Heavy filter boxes, up to 13.4 kg, are pushed by hand through a door opening into a cabinet. They tend to go in off centre and would catch on the cradle inside. Design a guide for each side of the opening that centres the box to within about 1 mm and keeps it centred once home.

Widths are from the cabinet's centreline, depths from the inner face of the door frame. The box is 296 mm wide, and its front face comes to rest at 25 mm. The opening's rim runs from 157 to 158.5 mm. The cradle's side flanges begin at a depth of 46 mm, with their inner faces at 151 mm. The side wall stands at 178 mm and meets the frame in a corner of 2 mm inside radius.

There are two openings, so four guides in a cabinet and 2,400 a year. One shape for left and right would be welcome.

A flat wedge in the corner between side wall and door frame does this. It is laser cut from 5 mm S235, tumbled so that its edges don't scrape the box, welded in and powder coated. Being flat, it serves the other side when turned over.

The slope starts at 158.5 mm, hidden behind the opening's rim, so the box meets no step. Over 23 mm of depth it leads in to 149 mm, an angle of about 22°. There the box has 149 - 148 = 1 mm on each side. The cradle's flanges stand 2 mm further out, so a box pushed in straight clears their ends.

The narrow stretch runs from 24 to 37 mm deep, so it still holds the box's front end when that rests at 25 mm. The guide ends 4 mm before the flanges. Both corners that face the box are rounded to 5 mm. A 3 mm chamfer at the back clears the bend between wall and frame.

The part in CadQuery (millimetres):

```python
"""Filter guide. Lies in the corner of the right wall and the door frame; turned over, it serves the left.
The frame's inner face is at x = 188, and depth runs from it toward -x; y is the width from the centreline."""

import cadquery as cq

WALL = 2  # shells and doors bear 10 kPa
LIGHT = 1.5
WIDTH, DEPTH = 360, 395
REAR = -205
FRONT = REAR + DEPTH
SIDE = WIDTH / 2
INSIDE = SIDE - WALL
FLANGE_T = 5
OPENING_W = 314
FILTER_W = 296
THROAT = (146, 165)
THROAT_PLAY = 1

(back, front), frame, edge = THROAT, FRONT - WALL, FILTER_W / 2 + THROAT_PLAY
guide = (
    cq.Workplane("XY")
    .polyline([(back, edge), (front, edge), (frame, OPENING_W / 2 + LIGHT), (frame, INSIDE), (back, INSIDE)])
    .close()
    .extrude(FLANGE_T / 2, both=True)
    .edges("|Z").edges("<Y").fillet(5)
    .edges("|Z").edges(">(1, 1, 0)").chamfer(3)
)

result = guide
```
